In a tractor's gearbox an upright bevel pinion runs in two taper roller bearings 30205. Something has to keep their inner rings apart and pass the pinion's thrust from the lower ring to the upper.

- The shaft is 25 mm in diameter, ground slightly over size for the rings.
- The facing ends of the two inner rings are 25 mm apart. Each is flat out to a diameter of 38.5 mm.
- Beyond that the bearings' cages turn, from a diameter of about 43 mm.
- The gear teeth push with about 270 N at the peak. Tapered bearings add thrust of their own under side load, so allow 3 kN in all.
- Preload is set elsewhere, by shims at the outer rings.
- A spur gear sits on the upper inner ring, under a circlip that has 0.1 mm of play in its groove on the shaft.
- It runs in gear oil. 60 a year.

A plain ring, 25 mm long, does the job. It is turned from free-cutting steel, whose strength is ample: the section between 25.2 and 34 mm is 409 mm², so 3 kN gives about 7 MPa.

The bore of 25.2 mm slides over the ground shaft without force, so only the bearings are pressed on. The outside of 34 mm stays on the flat of the inner rings and is more than 4 mm clear of the cages all round.

Because shims set the preload, a small error in length does not upset it. But too long a ring lifts the spur gear, and the circlip no longer enters its groove, so the length is turned to 25 mm, +0/-0.1. Both ends must also be square to the bore, or they would tilt the rings. The oil protects the bright steel, so it needs no plating.

The model, in CadQuery:

```python
"""Cone spacer."""

import cadquery as cq

LAY_SEAT = 210
LAY_CLIP = 268
LAY_TAPER = (25, 52, 16.25, 15, 13)
SHIM = 0.5  # over the upper bearing's outer ring, where it sets the preload
LAY_CONES = (LAY_SEAT + LAY_TAPER[2] - LAY_TAPER[3], LAY_CLIP - SHIM - LAY_TAPER[2] + LAY_TAPER[3])  # the two ends of the pinion's cones and their spacer

long = LAY_CONES[1] - LAY_CONES[0] - 2 * LAY_TAPER[3]
spacer = cq.Workplane("XY").circle(34 / 2).circle(25.2 / 2).extrude(long)

result = spacer
```
